One end of a sanding drum (10 N m, 22 at peak, 1,420 rpm) hangs on this disc, which also carries a sprung ring that keeps the abrasive tight. Heights are from the disc's inner face, angles from the key. It is bonded into a 119 mm seat against a shoulder at 0; the drum's tube ends at 66. The shaft is 25 mm, with an 8 × 7 key from 40 to 80. The 6 mm ring's underside lies at 27.5, on a bush of 45.2 mm bore with a 1.5 mm flange below. Two M6 shoulder screws, 20 mm long in the shoulder, keep the ring on with 0.5 mm of play, at radius 45, 140° and 320°. A spring of 53 mm inside diameter and 11.5 mm height lies beneath. Balancing screws are reached through 9 mm holes at radius 47: 12°, 102°, 192° and 282°. Ten a year.

Everything here is round and must run true to the bore, so the disc is turned from 6061, then broached and drilled.

The ring and its screws set the flange: 27.5 + 6 + 0.5 - 20 puts the screws' seat at 14, so the rim is 14 mm thick. Its diameter of 118.95 mm leaves a thin film for the bond.

Above the rim comes a 50 mm step up to 26. It centres the spring, gives it 12 mm of height, and carries the bush's flange. From there the hub is 45 mm, so the bush turns with 0.2 mm of play.

The hub runs on to 82, which is 16 mm outside the tube, so an M6 set screw over the key can be reached at 73. At 22 N m the key presses with 1,760 N on about 96 mm² of hub, or 18 MPa.

Four M8 threads for balancing screws lie under the ring's holes.

The part in CadQuery (millimetres):

```python
"""Take-up disc."""

import cadquery as cq

LEAD_IN = 0.5  # chamfer on seats and shaft ends
DISC_SEAT, DISC_PLAY, DISC_DEPTH = 119, 0.05, 66  # the discs are bonded in with retaining compound
DISC_T, DISC_HUB, DISC_HUB_OUT, DISC_SET_SCREW = 14, 45, 16, 7  # the last two from the tube's end
BALANCE_HOLES = (47, 4, 80)  # radius, count, first angle; the finished drum is balanced to G6.3 with M8 grub screws in them
TAKE_UP = (-6, 22)
TAKE_UP_T = 6
TAKE_UP_SCREWS, TAKE_UP_SCREW_L, TAKE_UP_HUB = (45, 2, 140), 20, 50
TAKE_UP_FLANGE = (55, 1.5)
TAKE_UP_END_PLAY = 0.5
DRUM_SHAFT_D = 25  # UCP205


def polar(radius, count, start=0):
    return cq.Workplane("XY").polarArray(radius, start, 360, count)


DISC_D = DISC_SEAT - DISC_PLAY
DISC_L = DISC_DEPTH + DISC_HUB_OUT
DISC_KEYWAY = (8, DRUM_SHAFT_D / 2 + 3.3)  # DIN 6885
TAKE_UP_Z = DISC_T + TAKE_UP_SCREW_L - TAKE_UP_END_PLAY - TAKE_UP_T  # the ring's underside
TAKE_UP_SHOULDER = TAKE_UP_Z - TAKE_UP_FLANGE[1]
BALANCE_TURN = TAKE_UP[1]  # the left holes lie under those of the take-up ring when it rests on its stop

# the outline's points are (diameter, z)
DISC = [
    (DRUM_SHAFT_D + 1, 0),
    (DISC_D - 1, 0),
    (DISC_D, LEAD_IN),
    (DISC_D, DISC_T),
    (TAKE_UP_HUB, DISC_T),
    (TAKE_UP_HUB, TAKE_UP_SHOULDER),
    (DISC_HUB, TAKE_UP_SHOULDER),
    (DISC_HUB, DISC_L - LEAD_IN),
    (DISC_HUB - 1, DISC_L),
    (DRUM_SHAFT_D + 1, DISC_L),
    (DRUM_SHAFT_D, DISC_L - LEAD_IN),
    (DRUM_SHAFT_D, LEAD_IN),
]

disc = (
    cq.Workplane("XZ")
    .polyline([(d / 2, z) for d, z in DISC])
    .close()
    .revolve(360, (0, 0), (0, 1))
)

keyway = cq.Workplane("XY").box(DISC_KEYWAY[1], DISC_KEYWAY[0], DISC_L, centered=(False, True, False))

# M8 balance holes and M6 take-up screws, through the flange
radius, count, start = BALANCE_HOLES
balance_holes = polar(radius, count, start + BALANCE_TURN).circle(8 / 2).extrude(DISC_T)
take_up_holes = polar(*TAKE_UP_SCREWS).circle(6 / 2).extrude(DISC_T)

# M6 set screw, through the hub into the keyway
set_screw = (
    cq.Workplane("YZ", origin=(0, 0, DISC_DEPTH + DISC_SET_SCREW))
    .circle(6 / 2)
    .extrude(DISC_HUB)
)

result = disc.cut(keyway).cut(balance_holes).cut(take_up_holes).cut(set_screw)
```
